In a bench instrument this floor separates mains electronics from two wet drawers below, and is the earthing point. From the housing's centre, y to the rear, it rests on bosses for 2.9 mm screws at (±83.5, -101 and 59) and takes M3 cover screws at (±56, -102), a 240 g supply at (±40, 9 and 55), board standoffs at (±70, -89 and -23), an M4 earth stud at (-68, 58), a grommet for a 23 mm hole at (76, 118) and cable ties at (72, 5), (72, 65), (58, 35), (-3, 88), (-24, 88), (-56, 90) and (-68, 0). The shell's inside reaches x = ±114 and y = 147 with 38 mm corners, the drawer frame ends at y = -127, and a 50 mm fan, 15 mm deep, crosses the floor's level at x = 33 on the rear wall. Cooling air must rise at the front corners, beyond x = ±90 and before y = -75; 1,500 a year.

A floor that must carry fault current to earth and stop splashes should be metal, so I cut it from 1 mm galvanised sheet and bend it once.

It is 225 mm wide with 37 mm rear corners, which nearly fills the shell. Forward of y = -72 it narrows to 175 mm and leaves both front corners open for the air. A notch 52 mm wide at the rear lets the fan stand through it, so that part of the fan draws from the wet side.

The front edge is turned up to 7.5 mm above the sheet's underside. This stiffens it close to the cover's two screws.

Screw holes are 3.4 mm for the 2.9 mm screws and the supply's M3, and 4 mm for the cover screws; the standoffs clinch into 4.2 mm. Each cable tie gets a pair of 2 x 5 mm slots with a 4 mm bridge between them, so no separate tie mounts are needed.

CAD program (CadQuery, mm):

```python
"""Deck."""

import cadquery as cq

STEEL = 1
FAN_X = -33
FAN = 50
FAN_T = 15
COVER_BOSSES = [(-56, -102), (56, -102)]  # the cover is screwed to the deck from the upper bay, and through the rear wall
SIDE_X = 79
SIDE_Y = -21
SIDE_BOSS = (4.5, 80)
DECK_SCREWS = [(i * (SIDE_X + SIDE_BOSS[0]), SIDE_Y + j * SIDE_BOSS[1]) for i in (-1, 1) for j in (-1, 1)]
DECK_W, DECK_R, DECK_FRONT, DECK_REAR, DECK_STEP, DECK_TONGUE, DECK_FLANGE = 225, 37, -126.5, 146, -72, 175, 7
FAN_NOTCH, GROMMET, GROMMET_D = 131.5, (76, 118), 23
SUPPLY_Y = 32
SUPPLY_HOLES = (80, 46)
BOARD_Y = -56
BOARD_HOLES = (140, 66)
SUPPLY_SCREWS, STANDOFFS = ([(i * w / 2, y + j * l / 2) for i in (-1, 1) for j in (-1, 1)] for y, (w, l) in ((SUPPLY_Y, SUPPLY_HOLES), (BOARD_Y, BOARD_HOLES)))
EARTH = (-68, 58)
TIES = [(72, 5), (72, 65), (58, 35), (-3, 88), (-56, 90), (-68, 0)]
INLET_TIE = (-24, 88)


def bent_flange(front, flat, height, width, inner=STEEL):
    """Upright flange at the front of the sheet, bent at an inner radius."""
    outer = inner + STEEL
    return (
        cq.Workplane("YZ")
        .moveTo(flat, 0)
        .lineTo(front + outer, 0)
        .tangentArcPoint((front, outer), relative=False)
        .lineTo(front, height)
        .lineTo(front + STEEL, height)
        .lineTo(front + STEEL, outer)
        .tangentArcPoint((front + outer, STEEL), relative=False)
        .lineTo(flat, STEEL)
        .close()
        .extrude(width / 2, both=True)
    )


def deck_sheet(front):
    """It fills the shell but for the front corners, so that the fan draws its air over board and supply."""
    sheet = (
        cq.Workplane("XY", origin=(0, DECK_STEP, 0))
        .rect(DECK_W, DECK_REAR - DECK_STEP, centered=(True, False))
        .extrude(STEEL)
        .edges("|Z")
        .edges(">Y")
        .fillet(DECK_R)
    )
    tongue = (
        cq.Workplane("XY", origin=(0, front, 0))
        .rect(DECK_TONGUE, DECK_STEP - front, centered=(True, False))
        .extrude(STEEL)
    )
    notch = (  # the fan's lowest quarter airs the bays
        cq.Workplane("XY", origin=(-FAN_X, FAN_NOTCH, 0))
        .rect(FAN + 2, FAN_T + 1, centered=(True, False))
        .extrude(STEEL)
    )
    sheet = sheet.union(tongue).cut(notch)
    for places, d in ((DECK_SCREWS + SUPPLY_SCREWS, 3.4), (STANDOFFS, 4.2), ([EARTH, *COVER_BOSSES], 4), ([GROMMET], GROMMET_D)):
        sheet = sheet.cut(cq.Workplane("XY").pushPoints(places).circle(d / 2).extrude(STEEL))
    # a bridge for each cable tie
    slots = [(x + i * 3, y) for x, y in TIES for i in (-1, 1)]
    inlet_slots = [(INLET_TIE[0], INLET_TIE[1] + i * 3) for i in (-1, 1)]
    return (
        sheet
        .cut(cq.Workplane("XY").pushPoints(slots).rect(2, 5).extrude(STEEL))
        .cut(cq.Workplane("XY").pushPoints(inlet_slots).rect(5, 2).extrude(STEEL))
    )


z, flat = STEEL / 2, DECK_FRONT + DECK_FLANGE
result = deck_sheet(flat).union(bent_flange(DECK_FRONT, flat, z + DECK_FLANGE, DECK_TONGUE))
```
